- The bottom of a welded diesel tank, which also bolts the tank to the vehicle.
- Tank walls: 4 mm sheet, 480 × 470 mm outside, 600 mm high, welded on top all round. Full, the fuel weighs about 110 kg.
- Vehicle floor: flat, with four M10 threads on 530 × 340 mm, the 530 along the tank's 480 side and centred with it.
- Free floor from the tank's centre: 295 mm toward the frame and 329 mm outward along the 480 side; 250 mm forward and 295 mm aft along the other.
- Bolts go in from above with the tank in place.
- The vehicle shakes and the floor is often wet.
- One per vehicle, 60 a year.

One plate can be both tank bottom and mounting flange, which saves separate feet and their welds on a fuel-tight wall. I cut it from 6 mm S235, a steel that welds easily to the 4 mm walls. Bare, it would rust on the wet floor, so it is painted after welding, underside and edges too.

Along the bolts it is 566 mm long. The holes then lie 25 mm outside the walls, room for an M10 head and a socket, with 18 mm of plate beyond them. The other way it is 486 mm, which leaves an 8 mm ledge for the fillet weld and 7 mm to the nearest obstacle.

Four 11 mm holes take the bolts. The corners are rounded at 8 mm so that they don't cut hands or hoses. The plate lies flat on the floor, so the fuel's weight goes straight down and the bolts only hold the tank against shaking.

The model, in CadQuery:

```python
"""Fuel tank base."""

import cadquery as cq

GUARD = 6
M10_CLEAR = 11
FUEL_TANK = (480, 470, 600)
FUEL_TANK_FEET = (530, 340)

size = FUEL_TANK
feet = FUEL_TANK_FEET

length, width = (max(wall + 16, bolts + 36) for wall, bolts in zip(size, feet))

result = (
    cq.Workplane("XY")
    .box(length, width, GUARD, centered=(True, True, False))
    .edges("|Z")
    .fillet(8)
    .faces(">Z")
    .workplane(origin=(0, 0, GUARD))
    .rect(*feet, forConstruction=True)
    .vertices()
    .hole(M10_CLEAR)
)
```
